A control button on the outside of a wearable hip drive needs a surround that holds the button and its circuit board in the drive's plastic cover; 500 are needed a year. Measured up from the board's outer face, the cover has a 38.6 mm hole that widens at 4.5 mm to a recess of 41.2 mm; the soft button has a foot 28 mm across and 1 mm thick at height 0, a body of 24.6 mm, and a crown at 6.5 mm; the board, 1 mm thick, has three M2 × 4 screws on a radius of 16.75 mm. The surround must keep a passing bed rail off the crown, stand no higher than 8 mm, let a finger press with about 5 N, and live with splashes and disinfectant.

The surround is a stepped ring. Its 38.4 mm body enters the cover, and a 41 mm flange rests on the ledge at 4.5 mm, so a push from outside goes into the cover. Glue all round under the flange holds the ring against a pull, and keeps splashes out of the 0.1 mm gap between ring and cover.

The top lies at 7 mm, which leaves the crown 0.5 mm below it: a rail slides over, and a finger still reaches. For the finger the mouth is dished from 29 to 25 mm over 2 mm of depth.

Underneath, a rebate of 29 mm is only 0.8 mm deep. The board so squeezes the button's 1 mm foot by 0.2 mm, which holds and seals it. The three M2 threads are 4.8 mm deep and blind, so no water comes through them. They stand near the middle of the wall, with at least 1.1 mm of metal on each side.

Every face but the threads is round, so I turn it from 6061-T6 tube, tap it, and anodise it black against disinfectant.

The model, in build123d:

```python
"""Button bezel. Z points outward; the board's outer face, height 0 in the brief, lies at z = 42."""

import math
from build123d import *

KEY_Z = 41
KEY_T = 1
KEY_BOLT_R = 16.75
KEY_BOLTS = 3
BEZEL_D, BEZEL_BODY_D, BEZEL_BORE, BEZEL_SEAT, BEZEL_TOP, BEZEL_REBATE = 41, 38.4, 25, 46.5, 49, (29, 0.8)
BASE = (Align.CENTER, Align.CENTER, Align.MIN)


def polar(radius, count, start=90):
    return [(radius * math.cos(a), radius * math.sin(a)) for a in (math.radians(start + 360 * k / count) for k in range(count))]


KEY_SCREWS = polar(KEY_BOLT_R, KEY_BOLTS, 270)


def at(points, z):
    return [(x, y, z) for x, y in points]


def half_section(points):
    """The section of a round piece, from (radius, z) corners."""
    with BuildSketch(Plane.XZ) as section:
        Polygon(*points, align=None)
    return section.sketch


BEZEL_OUTSIDE = [(BEZEL_BODY_D / 2 - 0.3, KEY_Z + KEY_T), (BEZEL_BODY_D / 2, KEY_Z + KEY_T + 0.3), (BEZEL_BODY_D / 2, BEZEL_SEAT), (BEZEL_D / 2, BEZEL_SEAT), (BEZEL_D / 2, BEZEL_TOP - 0.6), (BEZEL_D / 2 - 0.6, BEZEL_TOP)]
BEZEL_DISH = [(BEZEL_REBATE[0] / 2, BEZEL_TOP), (BEZEL_BORE / 2, BEZEL_TOP - 2)]
BEZEL_INSIDE = [(BEZEL_REBATE[0] / 2, KEY_Z + KEY_T), (BEZEL_REBATE[0] / 2, KEY_Z + KEY_T + BEZEL_REBATE[1]), (BEZEL_BORE / 2, KEY_Z + KEY_T + BEZEL_REBATE[1])]
BEZEL_TAP_DEPTH = 4.8

with BuildPart() as bezel:
    revolve(half_section(BEZEL_OUTSIDE + BEZEL_DISH + BEZEL_INSIDE[::-1]), Axis.Z)
    with Locations(*at(KEY_SCREWS, KEY_Z + KEY_T)):
        Cylinder(1, BEZEL_TAP_DEPTH, align=BASE, mode=Mode.SUBTRACT)

result = bezel.part
```
